The lid of a tracked robot's hull carries its electronics and the base of its camera mast; 30 a year, with wet and mud below the overhanging edges. From the hull's centre, y pointing aft, it closes on a rubber seal 220 × 592 mm outside and 200 × 564 mm inside, over 8 mm thick side walls centred at x = ±106 and end rails at y = ±287, and an upright rim of 2.5 mm sheet, 302.5 × 614.5 mm outside and centred at y = 9, is welded on top. It carries an electronics tray, 236 × 320 mm about y = -65, with nuts hanging 1.5 mm below it and fixings at x = ±112, y = -175 and 45; a 100 W braking resistor with feet 35 × 37 mm apart about (60, 215); and four 14 mm mast pillars at x = -111 and 3, y = 240 and 300, each pushing or pulling with up to 600 N, while track cleats pass 9 mm below.

One flat sheet can be lid, mounting plate and heat sink. I laser cut it from 4 mm 5052-H32, which welds well to the rim, and then tap and countersink it.

The outline stands 1 mm outside the rim as a ledge for the weld. Twenty countersunk M4 screws, at most 90 mm apart along the sides, press the seal. An opening of 196 × 440 mm under the tray makes room for its nuts and for cables, and saves 0.9 kg. It ends inside the seal, so the seal is fully covered.

The aft part stays solid for mast and resistor. If a strip 100 mm wide alone bridged the 204 mm between the walls, a pillar's 600 N would give 600 × 204 / 4 = 30,600 N mm. Less the 11.2 mm countersink of the pillar's screw, that is 129 MPa, below yield.

Pillar screws are countersunk from below, because three of them lie at the seal's edge. Tray and resistor screw straight into the sheet, where M4 finds more than five threads. The tray's four holes and those three pillar holes open into the wet outside the seal, so thread locker must fill the tray's threads, and sealant goes under the heads of the pillar screws.

The part in CadQuery (millimetres):

```python
"""Deck. x and y run from the hull's centre; z = 0 is the ground, 181 below the sheet."""

import cadquery as cq

BOTH = (-1, 1)
CLEAR = {2: 2.4, 2.5: 2.9, 3: 3.4, 4: 4.5, 5: 5.5, 6: 6.6, 8: 9}
SUNK_HEAD = 2.24  # ISO 10642 head over the thread's diameter


def corners(dx, dy, x=0, y=0):
    return [(x + i * dx, y + j * dy) for i in BOTH for j in BOTH]


TUB_W, SIDE_T = 220, 8
BELLY_END = 294
BELLY_T = 2
DECK_Z = 181
DECK_T = 4
DECK_TOP = DECK_Z + DECK_T
DECK_SCREW_YS = range(-270, 271, 90)
DECK_SCREW_XS = (-50, 0, 50)
END_RAIL_Y = BELLY_END - BELLY_T
END_RAIL_W = 10
COVER_Y = 9
RIM_W = 302.5
RIM_L = 614.5
RIM_T = 2.5
RIM_R = 8
DECK_LIP = 1
DECK_OPENING = (196, 440, -55)  # width, length, middle
TRAY_Y = -65
TRAY_SCREWS = corners(112, 110, y=TRAY_Y)
RESISTOR_AT = (60, 215)
RESISTOR_HOLES = corners(17.5, 18.5, *RESISTOR_AT)
SLEW_AT = (-73, 270)
PILLARS = [(x, j * 30) for x in (-38, 76) for j in BOTH]
DECK_SCREWS = [(i * (TUB_W - SIDE_T) / 2, y) for i in BOTH for y in DECK_SCREW_YS] + [(x, j * (END_RAIL_Y - END_RAIL_W / 2)) for j in BOTH for x in DECK_SCREW_XS]
DECK_PILLARS = [(SLEW_AT[0] + x, SLEW_AT[1] + y) for x, y in PILLARS]

top = cq.Workplane("XY", origin=(0, 0, DECK_TOP))
# seen from below, so y is reversed
underside = cq.Workplane(cq.Plane(origin=(0, 0, DECK_Z), xDir=(1, 0, 0), normal=(0, 0, -1)))

opening = (
    cq.Workplane("XY", origin=(0, DECK_OPENING[2], DECK_Z - 1))
    .rect(*DECK_OPENING[:2])
    .extrude(DECK_T + 2)
    .edges("|Z")
    .fillet(12)
)

deck = (
    cq.Workplane("XY", origin=(0, COVER_Y, DECK_Z))
    .rect(RIM_W + 2 * DECK_LIP, RIM_L + 2 * DECK_LIP)
    .extrude(DECK_T)
    .edges("|Z")
    .fillet(RIM_R + RIM_T + DECK_LIP)
    .cut(opening)
    .copyWorkplane(top)
    .pushPoints(DECK_SCREWS)
    .cskHole(CLEAR[4], SUNK_HEAD * 4, 90)
    .copyWorkplane(underside)
    .pushPoints([(x, -y) for x, y in DECK_PILLARS])
    .cskHole(CLEAR[5], SUNK_HEAD * 5, 90)
    .copyWorkplane(top)
    .pushPoints(TRAY_SCREWS + RESISTOR_HOLES)
    .hole(4)  # M4 threads
)

result = deck
```
